Electronic modules in a drone's nose sit under cast covers on a flat circuit board, and this part keeps damp and spray mist from creeping in under each cover's rim. Measured from the module's centre, the rim is a rectangle of 64 × 52 mm outside and 60 × 48 mm inside that stays 2 mm above the board, because the cover stands on two round feet, 7 mm across, 31 mm from the centre on the short axis, each with an M3 screw. With three modules in each aircraft, 120,000 are needed a year, and they must go on quickly and stay in place while the cover is lowered.

The feet fix the gap at 2 mm, so the seal must be soft enough to fill it without holding the cover up. Closed-cell EPDM foam, 3 mm thick, is squeezed by a third and soaks up no water. It is self-adhesive, so it stays on the board while the cover comes down.

The shape is a flat frame, cut from sheet with a rule die. It measures 66 × 54 mm outside and 57 × 45 mm inside, a band 4.5 mm wide. The 2 mm rim therefore lands on foam even if the frame is stuck on up to a millimetre out of place. It can't be much larger, as the feet begin 27.5 mm from the centre and the frame ends at 27 mm. Along the short axis it may therefore lie only half a millimetre out, or foam gets under a foot and holds the cover up, so the frame is laid on with a jig pegged in the board's two screw holes. Rounded corners follow the cover's.

The part in build123d (millimetres):

```python
"""Module gasket."""

from math import acos, sin, tan
from build123d import *

SLIT = 0.2
MODULE_SIZE = (64, 52, 20)
MODULE_SEAL_T = 3
CUT = Mode.SUBTRACT
Z = Vector(0, 0, 1)


def outline(*corners):
    """A sketch through corners (x, y) or (x, y, radius)."""
    points, spans = [Vector(*c[:2]) for c in corners], []
    for k, corner in enumerate(corners):
        p = points[k]
        if len(corner) < 3 or not corner[2]:
            spans.append((p, None, p))
            continue
        u, v = (points[k - 1] - p).normalized(), (points[(k + 1) % len(points)] - p).normalized()
        half = acos(u.dot(v)) / 2
        reach, crown = corner[2] / tan(half), corner[2] * (1 / sin(half) - 1)
        spans.append((p + u * reach, p + (u + v).normalized() * crown, p + v * reach))
    edges = []
    for (start, middle, end), following in zip(spans, spans[1:] + spans[:1]):
        if middle is not None:
            edges.append(Edge.make_three_point_arc(start, middle, end))
        if (following[0] - end).length > 1e-6:
            edges.append(Edge.make_line(end, following[0]))
    return Face(Wire(edges))


def oblong_corners(length, width, radius=0, at=(0, 0)):
    return [(at[0] + i * length / 2, at[1] + j * width / 2, radius) for i, j in ((1, 1), (-1, 1), (-1, -1), (1, -1))]


def oblong(length, width, radius=0, at=(0, 0)):
    return outline(*oblong_corners(length, width, radius, at))


def disc(d, at=(0, 0)):
    return Face(Wire.make_circle(d / 2, Plane((at[0], at[1], 0))))


def prism(sketch, z0, z1, draft=0.0, on=Plane.XY):
    """The sketch at z0, extruded to z1 and narrowing by the draft."""
    way = Z if z1 > z0 else -Z
    solid = Solid.extrude(Pos(0, 0, z0) * sketch, Z * (z1 - z0))
    if draft:
        flanks = [f for f in solid.faces() if abs(f.normal_at().Z) < 0.5]
        solid = solid.draft(flanks, Plane((0, 0, z0), z_dir=way), draft)
    return on * solid


def pad(sketch, z0, z1, draft=0.0, on=Plane.XY, mode=Mode.ADD):
    add(prism(sketch, z0, z1, draft, on), mode=mode)


def pocket(sketch, z0, z1, draft=0.0, on=Plane.XY):
    pad(sketch, z0, z1, draft, on, CUT)


def slit(start, end, thickness):
    along = Vector(end) - Vector(start)
    pocket(oblong(along.length, SLIT, 0, (along.length / 2, 0)), 0, thickness, on=Plane(Vector(start), x_dir=along, z_dir=Z))


def cut_sheet(thickness, rim, holes=(), windows=(), slits=()):
    """A flat seal: its rim is a diameter or corners; holes are (diameter, place), windows corners, slits (start, end)."""
    with BuildPart() as part:
        pad(outline(*rim) if isinstance(rim, list) else disc(rim), 0, thickness)
        for sketch in (*[disc(*hole) for hole in holes], *[outline(*window) for window in windows]):
            pocket(sketch, 0, thickness)
        for ends in slits:
            slit(*ends, thickness)
    return part.part


MODULE_GASKET = dict(thickness=MODULE_SEAL_T, rim=oblong_corners(MODULE_SIZE[0] + 2, MODULE_SIZE[1] + 2, 5), windows=[oblong_corners(MODULE_SIZE[0] - 7, MODULE_SIZE[1] - 7, 2)])

result = cut_sheet(**MODULE_GASKET)
```
